A vacuum bottle stands in a cast epoxy housing on a 12 kV outdoor breaker. Air between the two would discharge and eat the surfaces; this part has to fill the space. Heights are from the lower end of the bottle's ceramic.

- The ceramic is 80 mm across and 120 mm long. Alone it has a third of the creepage that is needed.
- On it sits a metal cup, 65 mm across, up to 130 mm; its flange, 80 mm across and 1 mm thick, lies on the ceramic. Above that, a collar 34 mm across reaches the housing's ceiling at 138 mm.
- The housing's bore is 89.2 mm across at height 0 and narrows upward by 0.5° a side. Its upper corner has a radius of 5 mm.
- The housing is pushed down over the bottle, with grease.
- No air may remain along the ceramic from -25 to +40 °C, though epoxy and ceramic expand differently.
- 4,500 a year.

A hard filling would part from the ceramic or crack as the temperature changes. Silicone rubber insulates, stays soft at -25 °C and follows both neighbours. It is injected round the finished bottle, so it lies against ceramic, cup and collar without a gap, and only the outer face remains to be closed.

That face is made 0.4 mm larger in diameter than the bore. The rubber beside the ceramic is 3.7 to 4.8 mm thick, so 0.2 mm a side squeezes it by 4 to 5%. Rubber gives way but doesn't shrink in volume: 0.2 mm all round is 7.6 cm³, which would have to leave by the open lower end. Solid silicone can't do that, as it clings to the ceramic in a gap some 4 mm wide and 120 mm long. With a bulk modulus of about 1,000 MPa and a shear modulus of 0.5 MPa, the pressure at the upper end would reach some 18 MPa, or 90 kN on the housing's ceiling: the housing would stay short of its seat or crack. So the cushion is made of a compressible grade, with a fifth of its volume in soft gas-filled microspheres of under 0.1 mm, and is injected at low pressure so as not to crush them. That gives way by 5% at well under 1 MPa, or less than 5 kN on the ceiling. The spheres are too small to discharge: even with the full 12 kV across 3.7 mm of rubber, one would see about 0.6 kV at the peak, and air needs over 0.8 kV to break down across 0.1 mm.

The outside has the bore's 0.5° taper. The squeeze is then alike over the whole height, and the housing slides on freely until the last 0.2 / tan 0.5° = 23 mm. With a straight outside it would rub much longer and could trap air.

The upper corner is rounded to 5.5 mm to enter the housing's 5 mm radius.

The part in FreeCAD (millimetres):

```python
"""Cushion. Moulded on the interrupter, of silicone with a fifth of its volume in soft gas-filled microspheres; the greased housing squeezes it, so that no air stays beside the ceramic. z = 0 lies 68 mm above the ceramic's lower end"""

from math import radians, tan

import FreeCAD as App
import Part
from FreeCAD import Vector

SPLIT_Z = 475
UPPER_BORE = 90
CEILING = 660
CORE_DRAFT = 0.5
CONTACT_Z = 590
BOTTLE_D = 80
BOTTLE_LOW = -68
BOTTLE_HIGH = 52
CUP_H = 10
CUP_T = 1
STEM_COLLAR_D = 34
CUP_R = 32
CUSHION_PRESS = 0.4
END_CUP = (CUP_T, 2, (13.05, CUP_H - CUP_T / 2), (CUP_R, CUP_H - CUP_T / 2), (CUP_R, CUP_T / 2), (BOTTLE_D / 2, CUP_T / 2))


def drafted(d, length):
    """The radius of a cored bore, so far toward its mouth from where it is d across."""
    return d / 2 + length * tan(radians(CORE_DRAFT))


def spin(*points):
    """Revolves an outline of (r, z) or (r, z, corner radius) about z."""
    corners = [Vector(p[0], 0, p[1]) for p in points]
    face = Part.Face(Part.makePolygon(corners + corners[:1]))
    solid = face.revolve(Vector(0, 0, 0), Vector(0, 0, 1), 360)
    for r, z, radius in [p for p in points if len(p) > 2]:
        edges = [
            e for e in solid.Edges
            if isinstance(e.Curve, Part.Circle)
            and abs(e.Curve.Radius - r) < 0.001
            and abs(e.Curve.Center.z - z) < 0.001
        ]
        solid = solid.makeFillet(radius, edges)
    return solid


ceiling, rim, lid = CEILING - CONTACT_Z, BOTTLE_HIGH + CUP_T, BOTTLE_HIGH + CUP_H
foot, head = (drafted(UPPER_BORE + CUSHION_PRESS, SPLIT_Z - CONTACT_Z - z) for z in (BOTTLE_LOW, ceiling))
wall, bend = CUP_R + CUP_T / 2, END_CUP[1]

result = spin(
    (BOTTLE_D / 2, BOTTLE_LOW),
    (foot, BOTTLE_LOW),
    (head, ceiling, 5.5),
    (STEM_COLLAR_D / 2, ceiling),
    (STEM_COLLAR_D / 2, lid),
    (wall, lid, bend + CUP_T),
    (wall, rim, bend),
    (BOTTLE_D / 2, rim),
)
Part.show(result)
```
